The crossbeam of a gantry's arch is a 350 x 250 mm tube with 6 mm walls. Its upright 350 mm face has a hand opening through which fitters guide cables, and this part closes it. Measured from the opening's centre, the opening is 170 mm wide along the tube and 220 mm high. Four M6 threads in the wall lie at 100 mm to each side and 140 mm up and down. The face is flat for 163 mm above and below the centre. Nothing loads the part except its own weight and an occasional knock. It must keep panel dust out indoors and come off with a hand tool. We build 24 a year.

This is a flat lid, so I cut it by laser from 2 mm S235 sheet and powder-coat it. It needs no folds: it lies against a flat wall and four screws hold it.

The plate is 230 mm along the tube and 310 mm high. It overlaps the opening by 30 mm at the sides and 45 mm above and below, and leaves 15 mm from each screw's centre to the edges. At 155 mm from the centre it stays 8 mm inside the flat part of the face, so it does not ride up on the tube's rounded corners.

The four holes are 6.6 mm, which gives M6 screws 0.3 mm of play all round for threads drilled in a large welded frame. The corners have a 6 mm radius, so they do not cut hands. It weighs about 1.1 kg, and one person can hold it while starting the screws.

The model, in CadQuery:

```python
"""Head cover."""

import cadquery as cq

CLEAR = {4: 4.5, 5: 5.5, 6: 6.6, 8: 9, 10: 11, 12: 13.5, 16: 17.5, 20: 22}  # clearance holes


def grid(us, vs):
    return [(u, v) for u in us for v in vs]


def corners(u, v):
    return grid((u, -u), (v, -v))


HEAD_COVER = (230, 310, 6, 2)
HEAD_SCREWS = corners(100, 140)


def plate(size, *patterns):
    """A flat piece: size is (length, width, corner radius, thickness), each pattern (points, hole diameter)."""
    length, width, radius, thickness = size
    part = (
        cq.Workplane("XY")
        .box(length, width, thickness, centered=(True, True, False))
        .edges("|Z")
        .fillet(radius)
    )
    for points, d in patterns:
        part = part.cut(cq.Workplane("XY").pushPoints(points).circle(d / 2).extrude(thickness))
    return part


result = plate(HEAD_COVER, (HEAD_SCREWS, CLEAR[6]))
```
